- Closes the underside of a small servo, protects its circuit board and holds the lead's grommet. 50,000 a year.
- Datum: the seam with the case above, and the middle of the plan. The case is 40 × 20 mm there, corners R1.5. Its locating tongue hangs 1.0 mm below the seam, 0.9 mm in from the outside and 0.85 mm thick. It is left out at the four corners, from 2.4 mm inside each screw's centre. In the middle of the lead's end it thickens outward over a width of 4.7 mm, to 0.1 mm from the outside, and shuts the grommet's notch.
- Board: 35.8 × 15.8 × 1.0 mm with notched corners, underside 7.7 mm below the seam. Soldered pins reach 8.5 mm below the seam.
- Motor: 16 mm across, upright on the centre line, 9.8 mm from the middle away from the lead. It hangs 4.6 mm below the seam, and its 14 mm cap 6.2 mm.
- Two ribs of the case press on the board's long edges, 12.4 mm from the middle toward the lead, from 6.4 mm off the centre line outward. Under each, 7.5 mm off the centre line, a 0.9 mm peg stands in a notch in the board's edge and ends 7.6 mm below the seam.
- Grommet: neck 5.0 × 4.7 mm and 1.8 mm long, centred in the lead's end 3.2 mm below the seam.
- Four 2 × 18 mm screws on 35.2 × 15.2 mm, heads 3.2 × 1.3 mm. Their pilots start 4 mm above the seam and need 5 mm of thread.
- Depth available: 14 mm. Dry, dusty use; handling loads; warm electronics.

The cover has to locate, clamp and close in one piece, so I mould it in PA6-GF30, which stands the warmth and the screw load. Walls and floor are 1.75 mm, and the sides lean in 0.5° to release. Outside the screw wells only 0.6 mm of wall is left, over a height of 3.2 mm; so short a patch still fills, and the screws' load passes above it.

It is 12 mm deep, which leaves 1.75 mm between the soldered pins and the floor. A rebate 1.1 mm deep takes the case's tongue with 0.1 mm of play.

The screw heads sink into 3.4 mm wells and seat 8.8 mm below the seam, so an 18 mm screw gets 5.2 mm of thread. Columns surround the shanks. Wider ledges at their feet stop 0.3 mm under the board: they back it if it is pushed but do not bend it.

Two 1.1 mm ribs stand opposite the case's ribs and rise 0.04 mm into the board's place, so a board of full thickness is nipped. A 1.0 mm board may come 0.1 mm thin, though, which leaves 0.06 mm of play: a dab of silicone on each rib at assembly keeps such a board from rattling.

The grommet's notch is 4.7 mm wide at its floor and open to the seam. It squeezes the neck by 0.3 mm and needs no side slide in the mould.

The part in build123d (millimetres):

```python
"""Bottom cover, the way up it is used: its underside is at z = 0, the seam at z = 12, and the lead's end toward -X."""

from math import radians, tan
from build123d import *

CASE_L, CASE_W, CASE_R = 40.0, 20.0, 1.5
SEAM_Z = 12.0
DRAFT = 0.5  # the sides lean in from the seam
RIB_DRAFT = 1.0
LIP_R = 0.8
SEAM_BREAK, EDGE_R, LEAD_IN = 0.1, 0.3, 0.3
PLAY = 0.1
WALL, INSIDE_R = 1.75, 0.5
STEP_H, STEP_INSET = 1.0, 0.9  # stepped joint at the seam
SCREW_DX, SCREW_DY = 35.2, 15.2
COLUMN_R, LEDGE_R, LEDGE_GAP = 2.3, 3.4, 0.3  # screw columns, and ledges that back the board without bending it
SCREW_SEAT_Z = 3.2
SCREW_HOLE = 2.2
SCREW_WELL = 3.4
RIB_T = 1.1
MOTOR_L = 18.0
MOTOR_Z = 25.4
CAP_L = 1.6
BOARD_T = 1.0
PAD_T = 0.5
BOARD_TOP = MOTOR_Z - MOTOR_L - CAP_L - PAD_T
BOARD_Z = BOARD_TOP - BOARD_T
LEDGE_Z = BOARD_Z - LEDGE_GAP
POST_X, POST_Y, POST_NIP = -12.4, 6.4, 0.04  # two posts of the middle case press the board's lead end on two ribs of the bottom cover
LEAD_Z = 8.8
NECK_W = 5.0
NECK_H = 4.7
NECK_R = 0.3
NECK_SQUEEZE = 0.3


def case_plan(z, inset, radius):
    with BuildSketch(Plane.XY.offset(z)) as sketch:
        RectangleRounded(CASE_L - 2 * inset, CASE_W - 2 * inset, radius)
    return sketch.sketch


def corner_blocks(z, radius):
    """Four blocks that reach in from the corners to this radius round the case screws."""
    with BuildSketch(Plane.XY.offset(z)) as sketch:
        with GridLocations(SCREW_DX + 2 * radius, SCREW_DY + 2 * radius, 2, 2):
            RectangleRounded(4 * radius, 4 * radius, radius)
    return sketch.sketch


def drafted(sketch, height, angle=DRAFT):
    """A level sketch extruded up or down, its sides leaning in by this angle."""
    with BuildPart() as body:
        for face in sketch.faces():
            with BuildPart() as prism:
                extrude(face, height, dir=(0, 0, 1))
                draft(prism.faces().filter_by(Plane.XY, reverse=True), Plane(face.center(), z_dir=(0, 0, height)), angle)
    return body.part


def discs(z, diameter, *centres):
    with BuildSketch(Plane.XY.offset(z)) as sketch:
        with Locations(*centres):
            Circle(diameter / 2)
    return sketch.sketch


SCREWS = [(sx * SCREW_DX / 2, sy * SCREW_DY / 2) for sx in (-1, 1) for sy in (-1, 1)]


def post_plan(z, thickness):
    """A rib from either side wall to the board's edge."""
    with BuildSketch(Plane.XY.offset(z)) as sketch:
        with Locations((POST_X, 0)):
            Rectangle(thickness, CASE_W - WALL - STEP_INSET)
            Rectangle(thickness, 2 * POST_Y, mode=Mode.SUBTRACT)
    return sketch.sketch


def notch_section():
    """The grommet's notch in the end wall of the bottom cover, open to the seam."""
    floor, half = LEAD_Z - (NECK_H - NECK_SQUEEZE) / 2, (NECK_W - NECK_SQUEEZE) / 2
    flare = (SEAM_Z - floor) * tan(radians(RIB_DRAFT))
    with BuildSketch(Plane.YZ.offset(-CASE_L / 2)) as sketch:
        Polygon((-half, floor), (half, floor), (half + flare, SEAM_Z), (-half - flare, SEAM_Z), align=None)
        fillet(sketch.vertices().group_by(Axis.Y)[0], NECK_R)
    return sketch.sketch


with BuildPart() as cover:
    add(drafted(case_plan(SEAM_Z, 0, CASE_R), -SEAM_Z))
    fillet(cover.edges().group_by(Axis.Z)[0], EDGE_R)
    chamfer(cover.edges().group_by(Axis.Z)[-1], SEAM_BREAK)

    # Room with its rebate and lead-in, between the screw columns and the board's ledges
    with BuildPart(mode=Mode.SUBTRACT) as room:
        add(drafted(case_plan(SEAM_Z, WALL, LIP_R), WALL - SEAM_Z))
        fillet(room.edges().group_by(Axis.Z)[0], INSIDE_R)
        extrude(case_plan(SEAM_Z, STEP_INSET - PLAY, LIP_R), -STEP_H - PLAY)
        add(drafted(case_plan(SEAM_Z - STEP_H - PLAY, WALL - LEAD_IN, LIP_R + LEAD_IN), -2 * LEAD_IN, 30))
        add(drafted(corner_blocks(LEDGE_Z, COLUMN_R), SEAM_Z - LEDGE_Z), mode=Mode.SUBTRACT)
        add(drafted(corner_blocks(WALL, LEDGE_R), LEDGE_Z - WALL, RIB_DRAFT), mode=Mode.SUBTRACT)
    add(drafted(post_plan(WALL, RIB_T), BOARD_Z + POST_NIP - WALL, RIB_DRAFT))
    extrude(notch_section(), 2 * WALL, mode=Mode.SUBTRACT)

    # Wells for the screw heads and holes for their shanks
    extrude(discs(0, SCREW_WELL, *SCREWS), SCREW_SEAT_Z, taper=DRAFT, mode=Mode.SUBTRACT)
    add(drafted(discs(SEAM_Z, SCREW_HOLE + 1.5 * PLAY, *SCREWS), SCREW_SEAT_Z - SEAM_Z), mode=Mode.SUBTRACT)

result = cover.part
```
